A spinning cup under a drone's arm throws spray liquid off its rim. A fixed pipe must bring the liquid into the cup; 600 are needed a year.

Datum: the shaft's axis, and z = 0 at the underside of the fixed floor above the cup.
- The pipe passes the floor at radius 21, where the floor is 11 mm thick, and is bonded there. It goes in from below, before the cup.
- Above, it passes a rubber seal and ends at z = 52 in a push-in valve for 4 mm tube.
- A 35 mm motor stands beside it on the axis.
- The cup's inside narrows from radius 27 at z = -1 to radius 13 at its floor, z = -17. It turns at up to 12,000 rpm round an 8 mm shaft.
- Liquid must land within 10 mm of the axis, so that it spreads evenly round the rim.
- Flow: 1.75 L/min of pesticide.

The valve sets the outside at 4 mm. With a 0.5 mm wall the bore is 3 mm, and 1.75 L/min runs at 29 cm³/s / 7.1 mm² = 4.1 m/s. I use 316 stainless capillary tube, which resists the chemicals and bends soft without a filler.

A straight pipe would drop the liquid at radius 21, on the cup's sloping side, and feed one part of the rim. So one bend of 50° at a radius of 8 mm, starting at the floor's underside, turns the 12 mm spout toward the shaft. Its mouth ends 9 mm from the axis and the middle of the jet meets the cup's floor at about 5 mm, at the foot of the shaft.

The bend clears the cup's wall by 1.2 mm and the mouth's lowest edge clears the floor by 1.6 mm. The straight part is 52 mm long and has no bead or flare, so it slides up through floor, seal and valve.

The model, in FreeCAD:

```python
"""Feed tube. Its spout is bent toward the shaft, so that the liquid lands in the middle of the cone and spreads round the rim.
x = 0 is the axis of the straight part, and the shaft's axis is at x = 21; z = 0 is the floor's underside.
HEAD_FOOT and FEED_Z are heights from the axis of the drone's arm; FLOOR_T is the floor's flange alone, without the 6 mm spigot above it."""

import math
import FreeCAD as App
import Part
from FreeCAD import Vector

HEAD_FOOT = -276
FLOOR_T = 5
FEED_D = 4
FEED_WALL = 0.5
FEED_Z = (HEAD_FOOT - FLOOR_T, -229)
FEED_BEND, FEED_BEND_R, FEED_SPOUT = 50, 8, 12

straight = FEED_Z[1] - FEED_Z[0]
outer = Part.Face(Part.Wire(Part.makeCircle(FEED_D / 2)))
inner = Part.Face(Part.Wire(Part.makeCircle(FEED_D / 2 - FEED_WALL)))
ring = outer.cut(inner).Faces[0]

bend_centre, bend_axis = Vector(FEED_BEND_R, 0, 0), Vector(0, -1, 0)
bend = ring.revolve(bend_centre, bend_axis, FEED_BEND)

a = math.radians(FEED_BEND)
spout_dir = Vector(math.sin(a), 0, -math.cos(a))
spout = ring.rotated(bend_centre, bend_axis, FEED_BEND).extrude(spout_dir * FEED_SPOUT)

tube = ring.extrude(Vector(0, 0, straight))
result = tube.multiFuse([bend, spout]).removeSplitter()
Part.show(result)
```
